A controller sits in a 113 mm square cut-out of a 1.5 mm steel panel; this part is its front frame. From the cut-out's centre on the panel's front, in mm: a circuit board and the rear case both seat 4 behind that face. The board's five screws are at (±47, 40), (±47, -40) and (0, -40), the case's four at (±51, ±51), all 2.9 tapping screws. A strap pulls the case back with 95 N a screw. A flat fascia, 115 square, is glued on in front. A 33 × 14 display pane lies in it at (-22, 19). Keys of 11 × 10 at y = -30, x = 10, 24 and 38, end 9.5 in front of the panel. Lamps of 2.9 stand at y = -3, x = -39 to -4.5 by 11.5, and at x = 10, y = 22, 13 and 4. Room: 130 square. Flame-retardant; to 55 °C; 200 a year.

Nine screw posts, a locating rib and eleven openings in one thin piece call for moulding, in flame-retardant ABS. For 200 a year the mould is a real outlay, so the piece is drawn to open straight, with 1° of draft on its walls and 0.5° on its posts.

The face is 120 mm square, 7 mm high and 2.4 mm thick. Its skirt bears on the panel round the cut-out. The 2 mm edge radius still leaves a flat of more than 115 mm for the fascia.

A 112 mm rib drops into the cut-out with about 0.6 mm play a side. Its corners are cut off, so that it runs into the corner posts.

The posts are 5.8 mm thick and end 4 mm behind the panel's front, where board and case seat. Round their 2.3 mm pilots, a pull of 95 N makes 4 MPa. The display opening, 31 × 12 mm, leaves a 1 mm ledge behind the pane.

The part in build123d (millimetres):

```python
"""Controller bezel. The skirt bears on the panel and the rib locates in its cut-out; nine bosses take the case and the display board."""

import math
from build123d import *

PILOT, PILOT_L, BOSS_D = 2.3, 8.6, 5.8  # for 2.9 tapping screws
DRAFT, RIB_DRAFT = 1, 0.5  # degrees, on moulded walls and the rib, and on bosses
ROOT_R = 0.4  # at the foot of a rib or boss
CONTROLLER_FACE, BEZEL_H = 120, 7
BEZEL_WALL, BEZEL_RIB, GATE_POST, GATE_Y = 2.4, 1.5, 3.5, 49
CUTOUT = 113
CASE_W = 112
CASE_WALL = 2
CASE_SEAM = BEZEL_H - BEZEL_WALL - PILOT_L  # case and display board seat here
CASE_BOSS = 51
DISPLAY_AT, DISPLAY_W, DISPLAY_H = (-22, 19), 33, 14
KEYS = [(10 + 14 * k, -30) for k in range(3)]
KEY_W = 11
KEY_H = 10
STEP_LEDS = [(-39 + 11.5 * k, -3) for k in range(4)]
STATUS_LEDS = [(10, 22 - 9 * k) for k in range(3)]  # lead, lag, alarm
LED_HOLE = 3.5
BOARD_HOLE_X, BOARD_HOLE_Y = 47, 40
BOARD_HOLES = [(x * BOARD_HOLE_X, y * BOARD_HOLE_Y) for x, y in ((-1, 1), (1, 1), (-1, -1), (0, -1), (1, -1))]  # three by the keys
DOWN = (Align.CENTER, Align.CENTER, Align.MAX)
SIDES = (-1, 1)


def slope(degrees):
    return math.tan(math.radians(degrees))


def drafted(outline, amount, angle=DRAFT):
    """A level outline drawn up or down; its sides lean in by the angle."""
    level = Plane(origin=outline.face().center(), z_dir=(0, 0, amount))
    with BuildPart() as body:
        extrude(outline, abs(amount), dir=level.z_dir)
        draft(body.faces().filter_by(Plane.XY, reverse=True), level, angle)
    return body.part


def boss(high, d=BOSS_D):
    """A drafted boss with its tip at z = 0 and its root below."""
    with BuildPart() as body:
        Cone(d / 2 + slope(RIB_DRAFT) * high, d / 2, high, align=DOWN)
    return body.part


def pilot(deep):
    """The drafted hole for a tapping screw, with its mouth at z = 0."""
    lean = slope(RIB_DRAFT) * deep / 2
    with BuildPart() as hole:
        Cone(PILOT / 2 - lean, PILOT / 2 + lean, deep, align=DOWN)
    return hole.part


def face_openings(display_lap):
    """Display window, key holes and light holes; the window is smaller by the lap all round."""
    with BuildSketch() as openings:
        with Locations(DISPLAY_AT):
            Rectangle(DISPLAY_W - 2 * display_lap, DISPLAY_H - 2 * display_lap)
        with Locations(*KEYS):
            RectangleRounded(KEY_W + 0.6, KEY_H + 0.6, 1.3)
        with Locations(*STEP_LEDS, *STATUS_LEDS):
            Circle(LED_HOLE / 2)
    return openings.sketch


floor = Plane.XY.offset(BEZEL_H - BEZEL_WALL)
bosses = [*BOARD_HOLES, *[(x * CASE_BOSS, y * CASE_BOSS) for x in SIDES for y in SIDES]]
with BuildSketch(floor) as rib:
    Rectangle(CASE_W, CASE_W)
    chamfer(rib.vertices(), CASE_W - 2 * CASE_BOSS - 1)
with BuildSketch(floor) as inside:
    offset(rib.sketch_local, -BEZEL_RIB)
with BuildPart() as bezel:
    with BuildSketch():
        RectangleRounded(CONTROLLER_FACE, CONTROLLER_FACE, 3)
    extrude(amount=BEZEL_H, taper=DRAFT)
    fillet(bezel.edges().group_by(Axis.Z)[-1], 2)
    with BuildSketch():
        RectangleRounded(CONTROLLER_FACE - 2 * CASE_WALL, CONTROLLER_FACE - 2 * CASE_WALL, 1)
    extrude(amount=BEZEL_H - BEZEL_WALL, taper=DRAFT, mode=Mode.SUBTRACT)
    fillet(bezel.edges(Select.LAST).group_by(Axis.Z)[-1], 0.6)
    add(drafted(rib.sketch, -PILOT_L))
    add(drafted(inside.sketch, -PILOT_L, -DRAFT), mode=Mode.SUBTRACT)
    with Locations(*[(x, y, CASE_SEAM) for x, y in bosses]):
        add(boss(PILOT_L), rotation=(180, 0, 0))
    with Locations((0, GATE_Y, CASE_SEAM)):  # takes the gate, clear of the board
        add(boss(PILOT_L, GATE_POST), rotation=(180, 0, 0))
    roots = bezel.edges().filter_by(lambda edge: floor.contains(edge.center()) and max(map(abs, edge.center())) < CUTOUT / 2)
    fillet(roots, ROOT_R)
    with Locations(*[(x, y, CASE_SEAM) for x, y in bosses]):
        add(pilot(PILOT_L), rotation=(180, 0, 0), mode=Mode.SUBTRACT)
    extrude(face_openings(1), BEZEL_H, mode=Mode.SUBTRACT)

result = bezel.part
```
